On the outside of a camera gimbal's yoke, the tilt motor's hollow shaft ends in an open hole. Close it.

With the yoke's outer face as z = 0 and z pointing away from the motor:

- The hole in the yoke is 25.95 mm across. The motor's own pilot fills it from behind, up to z = -2.5.
- The shaft ends at z = -2. Three leads, 1.2 mm thick, come in through a slot in the motor's base and turn into the shaft. They need about 4 mm of height beyond its end, over a circle of 22 mm.
- Four 3.2 mm holes on a 31 mm circle, at 45°, lead to M3 threads in the motor. The same screws hold the motor to the yoke, so this piece spreads their force.
- The yoke's end is a 40 mm disc.

It swings close to hands and grass, outdoors. 1,000 a year.

The piece is both a lid and the clamping washer for the motor, so it is metal: 6061, turned, with four countersunk holes.

A spigot of 25.9 mm enters the yoke by 2 mm and centres the lid. It stops 0.5 mm short of the motor's pilot, so the flange seats first. Inside, a pocket of 22 mm reaches from z = -2 to 2. That gives the leads the 4 mm they need to turn into the shaft, and leaves a 2 mm roof.

The flange is 40 mm across, flush with the yoke's end, and 4 mm thick. Countersinks 6.8 mm wide sink the M3 heads, so nothing catches. They sit between pocket and rim, with 2.2 mm of metal to the pocket's corner. The narrowest spot is outside, where 0.3 mm of flat face is left before the chamfer. A 0.8 mm chamfer breaks the outer edge.

The part in build123d (millimetres):

```python
"""Pitch cap."""

import math
from build123d import *

CLEAR = {2: 2.4, 2.5: 2.9, 3: 3.4, 4: 4.5}
SINK = {2: 4.5, 3: 6.8}  # ISO 10642 heads
PITCH_D = 40
AXIS_PILOT = 26
PITCH_CIRCLE = 31
CAP_OUTSIDE = [(AXIS_PILOT - 0.7, -2), (AXIS_PILOT - 0.1, -1.7), (AXIS_PILOT - 0.1, 0), (PITCH_D, 0), (PITCH_D, 3.2), (PITCH_D - 1.6, 4)]
CAP_INSIDE = [(22, -2), (22, 2), (0, 2)]


def polar(radius, angle):
    return radius * math.cos(math.radians(angle)), radius * math.sin(math.radians(angle))


def around(diameter, count=4, start=45):
    return [polar(diameter / 2, start + 360 * k / count) for k in range(count)]


def half_section(outside, inside=()):
    """Half the section of a turned piece, from diameters and heights."""
    points = [*outside, *(inside[::-1] if inside else [])]
    if not inside or inside[-1][1] < outside[-1][1]:
        points.insert(len(outside), (0, outside[-1][1]))
    if not inside or inside[0][1] > outside[0][1]:
        points.append((0, outside[0][1]))
    return Face(Wire.make_polygon([(d / 2, 0, z) for d, z in points]))


outside = CAP_OUTSIDE
inside = CAP_INSIDE

with BuildPart() as lid:
    revolve(half_section(outside, inside), Axis.Z)
    with Locations(*[(x, y, outside[-1][1]) for x, y in around(PITCH_CIRCLE)]):
        CounterSinkHole(CLEAR[3] / 2, SINK[3] / 2, counter_sink_angle=90)

result = lid.part
```
